Each rotor of a toy quadcopter is driven through tiny module 0.3 gears. This part holds motor and rotor shaft in line, whatever the thin pod shells do. Datum: rotor axis, heights above ground, mm; -x points inboard.

- Motor: can 8.5 x 23, shaft down, front face z 48.6, axis at x -9.93. No screws in its face.
- Two bearings, 5 x 2.5: one from z 52 up, one from z 72.5 down.
- Gear below: 17.5 across, top z 47.4; its hub, 4.4 across, rises to z 51.7. The 3.5 mm pinion reaches up to z 47.9.
- Pod: two bosses with 1.35 pilots end at z 60, radius 10.9, at 108° and 252°. A 6.84 collar starts at z 70.1.
- Loads: 0.95 N of lift on the lower bearing, 12.8 mN m of torque.
- 240,000 a year.

The gear centres matter most, so one moulding holds all three seats: the motor's and both bearings'. Glass-filled nylon keeps it stiff with walls near 0.8 mm round the motor.

The bearing bores are 4.97 mm for a light press, each with a shoulder for the outer ring. They open at opposite ends, so each half of the tool forms one. The tube ends in a straight 6.9 mm spigot that the pod's collar grips.

The motor drops into a cup. A drafted bore alone would leave the can loose, so six straight ribs measure 8.42 mm across their crests and crush on it over about 10 mm. The cup's floor ends 0.35 mm above the gear and has a 4.4 mm hole for the pinion.

Two arms, 4.4 mm wide and 1.2 mm thick with a rib beneath, reach the pod's bosses. The tool parts at their top face, z 60.

The model, in CadQuery:

```python
"""Carrier. One moulding holds both bearings and the motor, so that the shells cannot alter the mesh."""

import math
import cadquery as cq

DRAFT = 0.6
CLEAR_D = 1.9
SEAT = 1.2  # plastic under a screw's head
PILOT_SEAT_D = 6.9
COLLAR_H = 2.4
PEG_R = 10.9
PEG_ANGLES = (0, 108, 252)
MODULE = 0.3
PINION_TEETH = 9
GEAR_TEETH = 57
MESH_PLAY = 0.03
CENTRES = MODULE * (PINION_TEETH + GEAR_TEETH) / 2 + MESH_PLAY
MOTOR_D = 8.5
MOTOR_Z = 48.6
CRUSH_RIBS, CRUSH_RIB_R, CRUSH = 6, 0.4, 0.04
BEARING_D, BEARING_W, BEARING_Z = 5, 2.5, (52, 70)  # MR52ZZ
CARRIER_Z, CARRIER_TUBE_D, MOTOR_CUP_D, MOTOR_CUP_LOW = 60, 7.2, MOTOR_D + 1.9, MOTOR_Z - 0.85


def tan(degrees):
    return math.tan(math.radians(degrees))


def polar(radius, degrees):
    return radius * math.cos(math.radians(degrees)), radius * math.sin(math.radians(degrees))


def turned(points, at=(0, 0)):
    """An outline of (radius, height) revolved about a vertical axis."""
    return cq.Workplane("XZ", origin=(*at, 0)).polyline(points).close().revolve(360, (0, 0), (0, 1))


MOTOR_SCREWS = PEG_ANGLES[1:]

low, high, motor = BEARING_Z[0], BEARING_Z[1] + BEARING_W, (-CENTRES, 0)
top = cq.Workplane("XY", origin=(0, 0, CARRIER_Z))

# The tube ends in a straight spigot for the pod's collar
spigot, foot = PILOT_SEAT_D / 2, high - COLLAR_H - 0.1
tube = CARRIER_TUBE_D / 2
carrier = turned([
    (0, low),
    (tube - (CARRIER_Z - low) * tan(DRAFT), low),
    (tube, CARRIER_Z),
    (tube + 0.1, CARRIER_Z),
    (tube + 0.1 - (foot - CARRIER_Z) * tan(1), foot),
    (spigot, foot),
    (spigot, high - 0.8),
    (spigot - 0.15, high),
    (0, high),
])
carrier = carrier.union(top.pushPoints([motor]).circle(MOTOR_CUP_D / 2).extrude(MOTOR_CUP_LOW - CARRIER_Z, taper=DRAFT))
carrier = carrier.union(top.pushPoints([(-4.4, 0)]).rect(3.2, 2).extrude(low + 1 - CARRIER_Z, taper=DRAFT))
for angle in MOTOR_SCREWS:
    arm = top.pushPoints([polar(PEG_R / 2, angle)]).slot2D(PEG_R + 4.4, 4.4, angle).extrude(-SEAT)
    web = top.pushPoints([polar(0.35 * PEG_R, angle)]).slot2D(0.7 * PEG_R + 1.1, 1.1, angle).extrude(-4, taper=DRAFT)
    carrier = carrier.union(arm).union(web)
carrier = carrier.cut(
    top.pushPoints([polar(PEG_R, angle) for angle in MOTOR_SCREWS]).circle(CLEAR_D / 2).extrude(-2)
)

# The motor's seat has draft, and straight crush ribs grip the can's lowest 10 mm
r = MOTOR_D / 2 + 0.02
carrier = carrier.cut(turned([
    (0, 46),
    (2.2, 46),
    (2.2, MOTOR_Z),
    (r, MOTOR_Z),
    (r + 0.11, CARRIER_Z - 0.2),
    (r + 0.25, CARRIER_Z),
    (0, CARRIER_Z),
], motor))
rib = turned([
    (0, MOTOR_Z - 0.3),
    (CRUSH_RIB_R, MOTOR_Z - 0.3),
    (CRUSH_RIB_R, CARRIER_Z - 1.4),
    (0.1, CARRIER_Z - 0.4),
    (0, CARRIER_Z - 0.4),
]).val()
carrier = carrier.union(
    cq.Workplane("XY", origin=(*motor, 0))
    .polarArray(MOTOR_D / 2 - CRUSH + CRUSH_RIB_R, 30, 360, CRUSH_RIBS)
    .eachpoint(lambda loc: rib.moved(loc), True)
)

# Bearing seats, with shoulders for the outer rings
seat = (BEARING_D - 0.03) / 2
carrier = carrier.cut(turned([
    (0, low),
    (seat + 0.2, low),
    (seat, low + 0.2),
    (seat, low + BEARING_W),
    (2.2 - BEARING_W * tan(DRAFT), low + BEARING_W),
    (2.2 - (CARRIER_Z - low) * tan(DRAFT), CARRIER_Z),
    (2.22 - (high - CARRIER_Z) * tan(DRAFT), CARRIER_Z),
    (2.22 - BEARING_W * tan(DRAFT), BEARING_Z[1]),
    (seat, BEARING_Z[1]),
    (seat, high - 0.2),
    (seat + 0.2, high),
    (0, high),
]))

result = carrier
```
